- Battery door in a vehicle's right side, flush with a 2 mm skin; it also carries the charging contacts.
- Datum: x forward from the vehicle's middle, heights from the floor.
- Opening: x = -56 to 226, from height 57 up to the deck's underside at 332.
- Two barrel hinges, axis at x = 225.5. Two stiffening bars are welded behind, at heights 72 and 258.
- Latch at (-18, 250): 16 mm thread, and a 6 mm peg 44 below it.
- Insulating contact block, 158 × 114, centred at (105, 203), held by two M5 screws 84 apart on its middle line.
- Four live M5 screws in 8 mm brass spacers pass through at (70 and 140, 170 and 236), carrying 30 A at 29 V.
- Three M12 sensors at (63, 276), (147, 276) and (105, 115).
- Sprung charger brushes press on the block.
- 200 a year.

To lie flush with the skin, the door is the same 2 mm thick. It is DC01 sheet, laser-cut to 280 × 273 mm, which leaves a 1 mm gap all round. The bars behind it take the bending from the charger's brushes, so the sheet needs no folded edges.

The live screws decide the largest holes. Each is 26 mm across around an 8 mm spacer, which keeps 9 mm between live brass and painted steel. The contact block covers these holes from outside.

Two 6.4 mm holes take clinch nuts for the block's own screws, so nobody has to hold a nut behind the door. The sensors and latch get 0.4 mm of play over their threads. The latch's peg has its own hole, which stops the case from turning when the lever is worked.

CAD program (build123d, mm):

```python
"""Door."""

from build123d import *

SKIN = 2
DOOR_X0 = -55
DOOR_X1 = 225
DOOR_Z0 = 58
DOOR_Z1 = 331
LATCH_AT, LATCH_THREAD, LATCH_PEG, LATCH_PEG_D, PANEL_PLAY = (-18, 250), 16, 44, 6, 0.4
CHARGE_AT = (105, 203)
STRIP_PITCH = 66
STRIP_HOLES = [(-35, 0), (35, 0)]
LIVE_HOLE = 26
STRIP_SCREWS = [(x, s * STRIP_PITCH / 2) for s in (1, -1) for x, _ in STRIP_HOLES]
CHARGE_SCREWS = [(-42, 0), (42, 0)]
DOCK_SENSORS = [(CHARGE_AT[0] - 42, 276), (CHARGE_AT[0] + 42, 276), (CHARGE_AT[0], 115)]
SWITCH_THREAD = 12
CLINCH = {3: 4.2, 4: 5.4, 5: 6.4}  # holes for self-clinching nuts


def shifted(points, by):
    return [(x + by[0], y + by[1]) for x, y in points]


def holes(d, points):
    with Locations(*points):
        Circle(d / 2, mode=Mode.SUBTRACT)


with BuildPart() as door:
    with BuildSketch():
        with Locations(((DOOR_X0 + DOOR_X1) / 2, (DOOR_Z0 + DOOR_Z1) / 2)):
            RectangleRounded(DOOR_X1 - DOOR_X0, DOOR_Z1 - DOOR_Z0, 2)
        holes(LATCH_THREAD + PANEL_PLAY, [LATCH_AT])
        holes(LATCH_PEG_D + PANEL_PLAY, shifted([(0, -LATCH_PEG)], LATCH_AT))
        holes(SWITCH_THREAD + PANEL_PLAY, DOCK_SENSORS)
        holes(LIVE_HOLE, shifted(STRIP_SCREWS, CHARGE_AT))  # keeps the live screws clear of the steel
        holes(CLINCH[5], shifted(CHARGE_SCREWS, CHARGE_AT))
    extrude(amount=-SKIN)

result = door.part
```
